The stacker's front safety scanner sits low on the nose, where boots and trolley wheels can hit it. It needs a guard around its front and sides; 200 a year.

Datum is the scanner's centre, on the steel foot plate that it stands on. The scanner's body is 60 x 60 and 45 high. Its window begins at 45, and nothing may stand in front of that over 270 degrees. The foot plate reaches 37 forward and 56 to each side there, and your guard is fixed to it. Behind, the truck's body begins at 32.

A rubber bumper further forward stops the truck, so you needn't survive a collision. Take a kick of 300 N at the top edge. The floor is mopped often, and someone has to wipe around the scanner.

The window sets the height. It begins at 45, so the guard stops at 35 and leaves 10 for the beam and for a little tilt of the scanner.

One strip of 3 mm S235, laser-cut and bent twice to a U, covers front and sides. It is welded to the foot plate. Its front face stands at 36.5, just inside the plate's edge, and 3.5 mm remain between guard and scanner. The sides are 101 apart outside, which leaves 17.5 beside the scanner for a cloth and about 5 of foot plate for the weld. The back is open, and the legs end 4 short of the truck's body.

Treated as a plain upright strip 98 wide, without help from the sides, the front takes 300 N × 35 mm at about 71 MPa. The bends stiffen it further. Their inside radius is 3, equal to the sheet.

CAD program (FreeCAD, mm):

```python
"""Fence."""

import FreeCAD as App
import Part
from FreeCAD import Vector

SHEET = 3
FENCE = (49, -35, 35)
BACK = 28


def rounded_block(shift):
    """A block up to the back, with its sides and front shifted outwards from the middle of the sheet."""
    x, front, height = FENCE[0] + shift, FENCE[1] - shift, FENCE[2]
    block = Part.makeBox(2 * x, BACK - front, height, Vector(-x, front, 0))
    corners = [
        e for e in block.Edges
        if abs(e.CenterOfMass.y - front) < 1e-4 and abs(e.CenterOfMass.z - height / 2) < 1e-4
    ]
    return block.makeFillet(1.5 * SHEET + shift, corners)


def make_fence():
    return rounded_block(SHEET / 2).cut(rounded_block(-SHEET / 2))


result = make_fence()
Part.show(result)
```
